Design the changeable end of a fibre inspection microscope, the piece that enters an SC port. Distances are forward from the barrel's seat, on the axis.

The port's sleeve holder, 4.4 to 4.69 mm across, must end up with its face at 17.0 mm; the fibre's face is then at 23.5 mm and must not be touched. The port's opening is 9.0 x 7.4 mm, and its outer face may lie as near as 7.5 mm.

The barrel has a pilot 6.97 mm across and 3 mm long. A key 1.6 mm across stands out of it at 1.3 mm, to 4.35 mm from the axis. A captive collar, M9.5 x 0.5, reaches forward to 4.0 mm and pulls the two together. The light is a cone, 5 mm wide at the barrel and 1 mm at the fibre.

Expect 30 N sideways at the mouth and constant plugging. 5,000 a year.

Plugging wears the mouth, and the walls are thin, so the tip is stainless 303, turned from bar and passivated.

The mouth is bored 4.72 mm, which clears the largest sleeve holder by 0.03 mm and centres on it. The bore ends in a shoulder 5.5 mm deep. The shoulder sets the distance, so nothing reaches the fibre. Behind it a 4.1 mm bore lets the light cone through, then opens to 5.9 mm.

Outside, the tip widens from 5.7 mm at the mouth to 6.7 mm, narrows to 5.8 mm at a waist, and stays at 7.3 mm or less for its first 16.8 mm, so it passes the 7.4 mm opening with 0.05 mm a side. With 30 N at the mouth, the thin section 17 mm behind it, 7.3 outside and 5.9 inside, sees 30 x 17 / 21.9 = 23 MPa.

The rear end has a 7.0 mm socket for the pilot, a milled notch 1.7 mm wide for the key, and the collar's thread outside.

CAD program (FreeCAD, mm):

```python
"""Tip. Z runs back along the axis from the mouth, at 0, to the barrel's seat, at 22.5."""

import math

import FreeCAD as App
import Part
from FreeCAD import Vector


def socket(d, mouth, floor):
    """The steps (diameter, z) of a flat-bottomed bore with a chamfered mouth."""
    return [(d + 0.3, mouth), (d, mouth + math.copysign(0.15, floor - mouth)), (d, floor)]


NOSE_THREAD = 9.5
PILOT_D = 7
PILOT_L = 3
TIP_END = 22.5
CLEAR_BORE = 5.9
NOSE_KEY_D = 1.6
NOSE_KEY_AT = 1.3
NOTCH_W, NOTCH_L = NOSE_KEY_D + 0.1, NOSE_KEY_AT + NOSE_KEY_D / 2 + 0.3
MOUTH_D, MOUTH_L = 4.72, 5.5  # over the sleeve holder of an SC adapter, 4.69 at most, IEC 61754-4
TIP_BORE, TIP_CHAMBER_X, TIP_THREAD_X = 4.1, 12.5, 17.8
TIP_OUT = [(5.7, 0), (6.7, 1.8), (6.7, 5.2), (5.8, 6.5), (5.8, 7.8), (7.3, 10.1), (7.3, 16.8), (7.7, 17), (8.8, 17),
           (NOSE_THREAD, TIP_THREAD_X), (NOSE_THREAD, TIP_END - 0.4), (8.7, TIP_END)]
TIP_MOUTH, TIP_SOCKET = socket(MOUTH_D, 0, MOUTH_L), socket(PILOT_D, TIP_END, TIP_END - PILOT_L - 0.3)


def turned(steps):
    """A round solid about Z through steps (diameter, z)."""
    points = [(0, steps[0][1]), *[(d / 2, z) for d, z in steps], (0, steps[-1][1])]
    outline = Part.makePolygon([Vector(x, 0, z) for x, z in points + points[:1]])
    return Part.Face(outline).revolve(Vector(0, 0, 0), Vector(0, 0, 1), 360)


def key_notch(x):
    """Through the wall of a socket whose mouth lies at x."""
    length = NOSE_THREAD - PILOT_D + 1
    corner = Vector(-PILOT_D / 2 - length / 2, -NOTCH_W / 2, x - NOTCH_L)
    return Part.makeBox(length, NOTCH_W, 2 * NOTCH_L, corner)


tip = (
    turned(TIP_OUT)
    .cut(turned([(TIP_BORE, 0), (TIP_BORE, TIP_CHAMBER_X - 0.5), (CLEAR_BORE, TIP_CHAMBER_X), (CLEAR_BORE, TIP_END)]))
    .cut(turned(TIP_MOUTH))
    .cut(turned(TIP_SOCKET))
    .cut(key_notch(TIP_END))
    .removeSplitter()
)

result = tip
Part.show(result)
```
